Two parallel rods of a fast picking robot hang from one slide on ball joints, and this bar holds the two balls, 108 mm apart. The balls are ceramic, 15.875 mm in diameter, each with a flat 6 mm inward from its centre and a 9 mm bore that ends 2 mm beyond the centre. With the middle of the line through the balls as datum, the bar rests on the floor of a keyway 7.5 mm below, which is 11 mm wide, 2.5 mm deep and runs along the bar for 36 mm, with M4 threads 12.5 mm to each side and a 4 mm dowel standing 6 mm above the floor in the middle; each rod pulls or pushes across the bar with up to 680 N, again and again, and swings 45 degrees towards it, and 180 bars go into a year's production.

The balls' 9 mm bore limits the pins, and repeated load decides the material. At the ball's flat, 680 N on a 6 mm lever gives 59 MPa in an 8.9 mm pin. I take 7075-T6 for that, turn the bar between its pin ends and then mill the seat.

From each pin a cone widens without a step to a 19 mm barrel, 36 mm long. The bending grows towards the middle, and the section grows with it. The barrel keeps its full size past the screw holes, where 680 N on a 41.5 mm lever gives about 86 MPa. The holes' edges can double that, to about the fatigue strength of 7075-T6, so a bar is to be tested under repeated load before the series is made. The slender cone also leaves room for the swinging rods.

Below, a tongue 10.97 mm wide fits the 11 mm keyway and keeps the bar square. It is 3 mm high in a 2.5 mm slot, so it bears on the floor and the rest stays 0.5 mm clear. The M4 heads sink 2 mm into the barrel, and a slip-fit dowel hole sets the middle.

The part in CadQuery (millimetres):

```python
"""Ball bar."""

import math
import cadquery as cq

SIDES = (-1, 1)
CLEAR = {3: 3.4, 4: 4.5, 5: 5.5, 6: 6.6, 8: 9}
SINK = {3: 6.5, 4: 8, 5: 9.5, 6: 11, 8: 14}
DRILL_POINT = 140
LEAD_IN = 0.5
SLIP = 0.05
PAIR = 108
BALL_SEAT = 6
BALL_PIN = 9
BALL_BAR, BAR_FLAT, BAR_BARREL = 19, 7.5, 18  # a bar is bent most at its screw holes, so its cones run up to a barrel as long as the keyway; this is half its length
BAR_KEY = 11
BAR_KEY_HEIGHT = 3
KEY_PLAY = 0.03
BAR_PIN_END = 56
BAR_SCREW = 12.5
BAR_SINK = 2
BAR_DOWEL = 4
BAR_DOWEL_DEPTH = 6
BOND = 0.1


def pilot(d):
    """The drill before a reamer."""
    return round(d) - 0.2


def reamed(d, depth):
    """A blind dowel hole, drilled 1 deeper."""
    r, drill = d / 2, pilot(d) / 2
    tip = drill / math.tan(math.radians(DRILL_POINT / 2))
    return [
        (0, 0),
        (r + LEAD_IN, 0),
        (r, LEAD_IN),
        (r, depth + 0.5),
        (drill, depth + 0.5),
        (drill, depth + 1.5),
        (0, depth + 1.5 + tip),
    ]


def ball_bar_outline():
    """(radius, y) from the middle to one end. The cone runs into the pin without a step, and the ball bottoms on the pin's end. The rods swing freely to 50 degrees; the workspace takes 45."""
    pin = (BALL_PIN - BOND) / 2
    return [(BALL_BAR / 2, 0), (BALL_BAR / 2, BAR_BARREL), (pin, PAIR / 2 - BALL_SEAT), (pin, BAR_PIN_END - LEAD_IN), (pin - LEAD_IN, BAR_PIN_END)]


half = ball_bar_outline()[1:]
bar = (
    cq.Workplane("XY")
    .polyline([*half, (0, BAR_PIN_END), (0, -BAR_PIN_END), *[(r, -y) for r, y in reversed(half)]])
    .close()
    .revolve(360, (0, 0, 0), (0, 1, 0))
)
bar = bar.intersect(
    cq.Workplane("XY", origin=(0, 0, -BAR_FLAT))
    .box(2 * BALL_BAR, 2 * PAIR, BALL_BAR, centered=(True, True, False))
)
bar = bar.cut(
    cq.Workplane("XY", origin=(0, 0, BAR_KEY_HEIGHT - BAR_FLAT))
    .pushPoints([(s * (BAR_KEY - KEY_PLAY + BALL_BAR) / 2, 0) for s in SIDES])
    .rect(BALL_BAR, PAIR)
    .extrude(-BALL_BAR)
)
bar = (
    bar.copyWorkplane(cq.Workplane("XY", origin=(0, 0, BALL_BAR / 2)))
    .pushPoints([(0, s * BAR_SCREW) for s in SIDES])
    .cboreHole(CLEAR[4], SINK[4], BAR_SINK)
)
bar = bar.cut(
    cq.Workplane("XZ", origin=(0, 0, -BAR_FLAT))
    .polyline(reamed(BAR_DOWEL + SLIP, BAR_DOWEL_DEPTH))
    .close()
    .revolve(360, (0, 0, 0), (0, 1, 0))
)

result = bar
```
